Four of these go into each robot arm, 1,600 a year. Two hold a 200 W servo motor's 8 mm aluminium plate 39 mm off a cast aluminium wall; they stand 84 mm apart and should carry up to 20 W of the motor's heat into the casting. Belt pull loads each by about 60 N sideways at the plate. The other two hold a light cable bracket 39 mm below a cast deck. At every place an M5 screw comes through the neighbour at each end and reaches up to 11 mm past its face, and the plate must be able to slide for belt tension before it is clamped.

Heat decides the material. With 10 W through each, an 18 mm bar of 6061 drops about 10 × 0.039 / (167 × 0.000254) = 9 K. Steel conducts about a third as well and would drop some 28 K.

The same 18 mm gives the plate a broad face to clamp on. Bending is slight: 60 N × 39 mm over a section modulus of 573 mm³ is 4 MPa.

Length is 39 mm between the faces. Both ends are tapped M5, 13 mm deep, to take the 11 mm of screw, and drilled to 15.4 mm. That leaves about 8 mm solid between the holes. The ends have 0.5 mm chamfers, so no burr holds the plate off.

It is turned from drawn bar whose outside needs no cut. One piece serves all four places.

CAD program (CadQuery, mm):

```python
"""Pillar."""

import cadquery as cq

LEAD_IN = 0.5
PITCH = {3: 0.5, 4: 0.7, 5: 0.8, 6: 1, 10: 1.5}
PILLAR_D = 18
PILLAR = 39
PILLAR_THREAD = 13


def tap(body, face, d, depth):
    """Blind threads, drilled three pitches deeper."""
    body = body.faces(face).workplane(origin=(0, 0, 0)).hole(d, depth)
    return (
        body.faces(face)
        .workplane(origin=(0, 0, 0))
        .hole(d - PITCH[d], depth + 3 * PITCH[d])
    )


pillar = (
    cq.Workplane("XY")
    .circle(PILLAR_D / 2)
    .extrude(-PILLAR)
    .edges("%CIRCLE")
    .chamfer(LEAD_IN)
)
for end in (">Z", "<Z"):
    pillar = tap(pillar, end, 5, PILLAR_THREAD)

result = pillar
```
